This plate joins a gantry loader's beam guides to its upright ram. From the carriage's middle and the beam's centre line, four size 20 guide blocks lie behind it at x ±96, y ±36 mm (M5, 36 x 32 mm). Two lie in front at x −18, y 8 and 208 mm (M5, 32 x 36 mm). A shelf meets its back at y 93 to 108 mm, with two braces above at x −124 and 34. A 60 mm reducer passes through at x −82, y 198; its mount has M6 threads at 52 x 90 mm and must swing slightly to set a gear mesh. Buffers on M6 studs sit on the top and bottom edges at x −18, y 263 and −62. End buffers strike the side edges. Three M8 x 1 sensors, an oil brush, a small chain and its five 4 mm lines also need places. Peak forces are 1,550 N sideways and 1,640 N vertically; 60 a year.

Both guide systems take their alignment from this plate, so its two faces must be flat and parallel. I mill 6061 plate on both sides to 18 mm and anodise it. Aluminium keeps the moving mass down.

Counterbores 7 mm deep leave 11 mm under the heads, so an M5 x 16 screw enters the blocks by 5 mm of their 6 mm thread. Beam-block screws go in from the front and ram-block screws from the back.

Pins locate the blocks' reference sides. Two of them also let the carriage hang on its upper blocks while it is screwed on.

The plate is 270 mm wide. The blocks reach 134.75 mm from the middle, so the plate's edge meets the end buffers before their end caps do.

A 64 mm hole passes the reducer. One pin below it is the pivot, and four 7.5 mm holes give the M6 screws room for the mesh adjustment.

CAD program (CadQuery, mm):

```python
"""Saddle. z = 0 is the back, which lies on the X blocks; y = 0 is the middle of the beam."""

import cadquery as cq

PITCH = {3: 0.5, 4: 0.7, 5: 0.8, 6: 1, 8: 1.25, 12: 1.75}
CORE = {3: 2.5, 4: 3.3, 5: 4.2, 6: 5, 8: 6.8, 12: 10.2}
CLEAR = {3: 3.4, 4: 4.5, 5: 5.5, 6: 6.6, 8: 9, 12: 14}
COUNTERBORE = {4: 8, 5: 10, 6: 11}
SINK = 7  # depth of counterbores in thick plates
LOOSE_HOLE = 7.5  # for M6: lets the drive shift to set its mesh
DOWEL_D = 5
DOWEL_SINK = 7
SHORT_DOWEL_L = 10
SHORT_SINK, DOWEL_PRESS = SHORT_DOWEL_L / 2, 0.02  # the hole that keeps a pin is reamed so much under size


def grid(across, along, x=0, y=0):
    """The four corners of a rectangle about x, y, anticlockwise from the lower left."""
    return [(x + i * across / 2, y + j * along / 2) for i, j in ((-1, -1), (1, -1), (1, 1), (-1, 1))]


def row(count, pitch):
    return [(k - (count - 1) / 2) * pitch for k in range(count)]


PORTAL_TOP = 1772
GUIDE_20 = dict(width=20, rail_h=17.5, waist=14.6, screw=5, hole=6, bore=9.5, sink=8.5, height=30, gap=4.6, block_w=44, block_l=77.5, steel_l=50.5, holes=(36, 32), deep=6)
MODULE = 2
TEETH = 22
PINION_R = MODULE * TEETH / 2
Z_RACK = dict(width=19.05, height=15.875, teeth=157, screw=4, edge=5.5)
Y_SERVO = dict(frame=60, length=120, flange=8, spigot=50, circle=70, screw=5, shaft=14, shaft_l=30, recess=10, cap=28)
Z_SERVO = dict(Y_SERVO, length=155)  # longer by its brake
BUFFER_STUD = 10
DOG_H = 12.7
BEAM = 100
BEAM_Z = PORTAL_TOP + BEAM / 2
X_RAIL_Z = 36
SADDLE_W, SADDLE_T, SADDLE_LOW, SADDLE_HIGH = 270, 18, -62, 263  # heights from the beam's middle
X_BLOCKS = grid(192, 2 * X_RAIL_Z)
RAM = 56
RAM_X = -18
Z_BLOCKS = [(RAM_X, 8), (RAM_X, 208)]
X_BLOCK_HOLES = [p for at in X_BLOCKS for p in grid(*GUIDE_20["holes"], *at)]
Z_BLOCK_HOLES = [p for at in Z_BLOCKS for p in grid(*GUIDE_20["holes"][::-1], *at)]
DATUM = (GUIDE_20["block_w"] + DOWEL_D) / 2  # pins lie against the blocks' reference sides; the carriage hangs on the first two while it is screwed on
X_DATUMS, Z_DATUMS = [(x, y + DATUM) for x, y in X_BLOCKS[2:]], [(x + DATUM, y + h) for x, y in Z_BLOCKS for h in row(2, GUIDE_20["holes"][0])]
Z_DRIVE_AT = (RAM_X - RAM / 2 - Z_RACK["height"] + MODULE - PINION_R, 198)
Z_MOUNT_PITCH = (52, 90)
Z_PIVOT = (0, -Z_MOUNT_PITCH[1] / 2)  # the mount swings on this pin to set the mesh by 0.35 each way, and is clamped from behind the saddle with a 300 mm driver
Z_SENSORS = [(RAM_X + RAM / 2 + DOG_H / 2, v) for v in (138, 178, 250)]  # home, upper limit, lower limit
SHELF_T = 15
SHELF_Z = 1915
SHELF_TOP = SHELF_Z + SHELF_T
SHELF_SCREW_X = (-115, -65, -15, 35)
BRACE_X = (-124, 34)
BRACE_SCREW_Z = (25, 95)
SADDLE_TIES = [(x, SHELF_Z + SHELF_T / 2 - BEAM_Z) for x in SHELF_SCREW_X] + [(x, SHELF_TOP + z - BEAM_Z) for x in BRACE_X for z in BRACE_SCREW_Z]
Z_BRUSH_AT = (-61, 125)
Z_CHAIN = dict(pitch=25, height=15, width=40, wall=4, bar=2, pin=5, links=29, least=28, radius=32.5, fixed=1925, moving=2294, screw=3)
Z_CHAIN_X, SADDLE_PORT, SADDLE_PORT_AT = -112, 16, (-108, 134)  # the Z chain hangs between the saddle's front and the ram's bracket; its lines come through the saddle
Z_FIXED_HOLES = [(18.5, y) for y in row(2, 26)]


def drill(body, face, points, d, depth):
    """Holes that go in against the face's normal; at a thread's major diameter they are tapped through."""
    return body.copyWorkplane(face).pushPoints(points).hole(d, depth)


def tap(body, face, points, size, depth):
    """Blind threads, drilled two pitches deeper."""
    body = drill(body, face, points, size, depth)
    return drill(body, face, points, CORE[size], depth + 2 * PITCH[size])


def under(points):
    """Places on a face that looks down."""
    return [(x, -y) for x, y in points]


def ream(body, face, points, d, depth):
    """Blind reamed holes for dowels, drilled small and a little deeper."""
    body = drill(body, face, points, d, depth)
    return drill(body, face, points, round(d - 0.2, 1), depth + 0.5)


def pin_seat(body, face, points, d=DOWEL_D, depth=SHORT_SINK):
    """The pin is pressed in to the floor."""
    return ream(body, face, points, d - DOWEL_PRESS, depth)


def counterbore(body, face, points, size, depth, sink=SINK):
    return body.copyWorkplane(face).pushPoints(points).cboreHole(CLEAR[size], COUNTERBORE[size], sink, depth)


t = SADDLE_T
front = cq.Workplane("XY", origin=(0, 0, t))
back = cq.Workplane(cq.Plane(origin=(0, 0, 0), xDir=(1, 0, 0), normal=(0, 0, -1)))
top = cq.Workplane(cq.Plane(origin=(0, SADDLE_HIGH, t / 2), xDir=(1, 0, 0), normal=(0, 1, 0)))
bottom = cq.Workplane("XZ", origin=(0, SADDLE_LOW, t / 2))

saddle = (
    cq.Workplane("XY", origin=(0, (SADDLE_LOW + SADDLE_HIGH) / 2, 0))
    .box(SADDLE_W, SADDLE_HIGH - SADDLE_LOW, t, centered=(True, True, False))
    .edges("|Z")
    .fillet(2)
)
saddle = counterbore(saddle, front, X_BLOCK_HOLES, 5, t)
saddle = counterbore(saddle, back, under(Z_BLOCK_HOLES), 5, t)
saddle = counterbore(saddle, front, SADDLE_TIES, 6, t)
saddle = drill(saddle, front, [Z_DRIVE_AT], Z_SERVO["frame"] + 4, t)
saddle = drill(saddle, front, grid(*Z_MOUNT_PITCH, *Z_DRIVE_AT), LOOSE_HOLE, t)
saddle = drill(saddle, front, [SADDLE_PORT_AT], SADDLE_PORT, t)
saddle = pin_seat(saddle, front, [(Z_DRIVE_AT[0] + Z_PIVOT[0], Z_DRIVE_AT[1] + Z_PIVOT[1])])
saddle = pin_seat(saddle, back, under(X_DATUMS), depth=DOWEL_SINK)
saddle = pin_seat(saddle, front, Z_DATUMS, depth=DOWEL_SINK)
saddle = drill(saddle, front, Z_SENSORS + [Z_BRUSH_AT], 8, t)  # M8 x 1
saddle = tap(saddle, top, [(RAM_X, 0)], 6, BUFFER_STUD + 2)
saddle = tap(saddle, bottom, [(RAM_X, 0)], 6, BUFFER_STUD + 2)
saddle = tap(saddle, front, [(Z_CHAIN_X + x, Z_CHAIN["fixed"] + z - BEAM_Z) for z, x in Z_FIXED_HOLES], 3, 7)

result = saddle
```
